Please design the foot trim for the two short sides of a wooden display box: 600 pieces a year. The box wall behind it is flat, 74 mm long, and reaches down to the table. At each end the trim meets the trim of the long side, which is cut to the section you choose. The joint runs out from the wall's corner at 45°.

The box is 145 mm long and should stand on at least 150 mm, because guests push at the figures on top. The whole toy weighs about 520 g. Overall length may not pass 190 mm. On one side a control wire dips to about 32 mm above the table, so stay under 25 mm there. People take hold of the box by this edge. It is varnished with the box.

A moulding run in lengths and mitred suits this best, since all four sides share one section and only the saw stop changes. It is mahogany, like a visible piece of the box should be.

The section stands 15 mm high and 10 mm out, so the box becomes 165 mm long, well inside 190, and the control wire keeps some 17 mm of air. The lower part is a bull nose of 4.25 mm radius, which leaves no sharp edge for the hand. Its flat underside reaches 5.75 mm from the wall, so the box stands on 145 + 2 x 5.75 = 156.5 mm. Above the nose, a lip 6 mm out carries a small ogee that runs back to 2.5 mm at the top.

Both ends are cut at 45°. The piece is 74 mm long at the wall and 94 mm at the nose. The flat back takes the glue.

The part in CadQuery (millimetres):

```python
"""Short plinth."""

from math import sqrt
import cadquery as cq

BOX_W = 74
PLINTH_OUT, PLINTH_H, NOSE_R = 10, 15, 4.25
LIP_OUT, LIP_Z, OGEE_OUT = 6, 10.5, 2.5


def plinth_section():
    """Bull nose, lip and ogee: x out from the wall, y up."""
    nose, middle = PLINTH_OUT - NOSE_R, ((LIP_OUT + OGEE_OUT) / 2, (LIP_Z + PLINTH_H) / 2)
    return (
        cq.Workplane("YZ")
        .moveTo(OGEE_OUT, PLINTH_H)
        .lineTo(0, PLINTH_H)
        .lineTo(0, 0)
        .lineTo(nose, 0)
        .threePointArc((PLINTH_OUT, NOSE_R), (LIP_OUT, NOSE_R + sqrt(NOSE_R**2 - (LIP_OUT - nose) ** 2)))
        .lineTo(LIP_OUT, LIP_Z)
        .sagittaArc(middle, 0.35)
        .sagittaArc((OGEE_OUT, PLINTH_H), -0.35)
        .close()
    )


length = BOX_W
reach = 2 * PLINTH_OUT

# Plan of the strip, mitred at 45 degrees at both ends
mitres = (
    cq.Workplane("XY")
    .polyline([
        (-length / 2, 0),
        (length / 2, 0),
        (length / 2 + reach, reach),
        (-length / 2 - reach, reach),
    ])
    .close()
    .extrude(PLINTH_H)
)

strip = plinth_section().extrude(length / 2 + reach, both=True).intersect(mitres)

result = strip
```
